- The body of a two-jaw gripper: it holds the motor, the screw and the jaw links. x runs forward from the rear mounting face, z up from the axis.
- Behind: a sleeve of 54 mm outside and 48 inside, ending at x = 0.
- Motor: 36 mm in diameter, its front at x = 0, with M3 threads on a 28 mm circle. The screw's 14 mm hub reaches x = 23.
- The screw's 6 mm journal needs a support with a 14 mm thrust bearing on each side, facing x = 70 and x = 88.
- A nut block, 16 long, 17.8 wide and 44 high, travels with its centre from x = 33 to 57. Two 3.4 mm holes run through it along x, at z = ±14, for a key.
- Links run along both flanks, 30.4 mm apart, on 6 mm pins at x = 45, z = ±30 and x = 79, z = ±9. Pins at the nut pass z = ±11 to ±15.
- Screw force 3.4 kN, 4.5 at peak. Each pin at x = 45 then takes up to 3 kN.
- Rain; 12 a year.

Screw thrust and link forces should close within one piece, so the palm is milled from a single block of 6061 and painted.

The body is 30 mm wide, which leaves the links 0.2 mm each side. An 18 mm slot guides the nut block and stops it turning. The cheeks left are 6 mm thick; with 3 kN on each rear pin they bear 3,000 / (6 x 12) = 42 MPa. Windows through the cheeks let the nut's pins pass, and their front ends stop the jaws when fully open.

In front an 18 mm nose carries the journal, with a flat seat milled for the inner thrust bearing. Behind, a flange 7 mm thick takes the motor, and a 47.9 mm spigot enters the sleeve, held by six radial M4 screws.

Two bores through the nose, in line with the holes in the nut block, let a 2.5 mm key reach the motor's screws, which are put in through the slot. The bores cut slightly into the front pin holes, and the nut's pins would bar the key, so those screws go in before the pins.

CAD program (CadQuery, mm):

```python
"""Gripper palm. The rear mounting face, x = 0 in the brief, lies at x = 250 here."""

import cadquery as cq


def both(v):
    return (-v, v)


SIDES = {-1: "right", 1: "left"}
CLEAR = {3: 3.4, 4: 4.5, 5: 5.5, 6: 6.6, 8: 9, 10: 11, 12: 12.5, 16: 16.5}
COUNTERBORE = {3: 6.5, 4: 8.2, 5: 9.8, 6: 11, 8: 15}
HAND_MOTOR = (36, 90)
SLEEVE_X = (145, 250)
SLEEVE_D = 54
SLEEVE_BORE = 48
SLEEVE_ANGLES = range(0, 360, 60)
CRANK_PIN = (295, 30)
GUIDE_PIN = (329, 9)
PALM_HALF = 15
PALM_NOSE = GUIDE_PIN[0] - 9
PALM_END = GUIDE_PIN[0] + 9


def block(xs, ys, zs, radius=0, along="Z"):
    """A block between limits, its edges along one axis rounded."""
    solid = cq.Workplane("XY", origin=(xs[0], ys[0], zs[0])).box(
        xs[1] - xs[0], ys[1] - ys[0], zs[1] - zs[0], centered=False
    )
    return solid.edges(f"|{along}").fillet(radius) if radius else solid


base, end = SLEEVE_X[1], PALM_END

spigot = (
    cq.Workplane("YZ", origin=(base - 10, 0, 0))
    .circle((SLEEVE_BORE - 0.1) / 2)
    .circle((HAND_MOTOR[0] + 0.2) / 2)
    .extrude(10)
)
palm = (
    block((base, base + 7), both(SLEEVE_D / 2), both(39), 12, "X")
    .union(block((base, end), both(PALM_HALF), both(39)))
    .union(spigot)
    .cut(block((base + 7, PALM_NOSE), both(9), both(40), 4.2))
    .cut(block((PALM_NOSE - 9, PALM_NOSE), both(20), both(11.4), 4.2, "Y"))  # leaves a flat seat for the thrust bearing
)

for s in SIDES:  # windows for the nut's pins
    palm = palm.cut(
        block((CRANK_PIN[0] - 17, CRANK_PIN[0] + 14.5), both(20), sorted((s * 7, s * 20)), 4.2, "Y")
    )

pin_holes = (
    cq.Workplane("XZ")
    .pushPoints([(x, s * z) for s in SIDES for x, z in (CRANK_PIN, GUIDE_PIN)])
    .circle(6 / 2)
    .extrude(PALM_HALF, both=True)
)
palm = (
    palm.cut(pin_holes)
    .cut(cq.Workplane("YZ", origin=(base, 0, 0)).circle(15 / 2).extrude(12))
    .cut(cq.Workplane("YZ", origin=(end, 0, 0)).circle(6 / 2).extrude(-18))
)

palm = (
    palm.copyWorkplane(cq.Workplane("YZ", origin=(end, 0, 0)))
    .pushPoints([(0, z) for z in both(14)])
    .cboreHole(CLEAR[3], COUNTERBORE[3], 18, depth=end - base)
)

sleeve_hole = cq.Workplane("XZ", origin=(base - 5, SLEEVE_D / 2, 0)).circle(4 / 2).extrude(12)
for a in SLEEVE_ANGLES:
    palm = palm.cut(sleeve_hole.rotate((0, 0, 0), (1, 0, 0), a))

result = palm
```
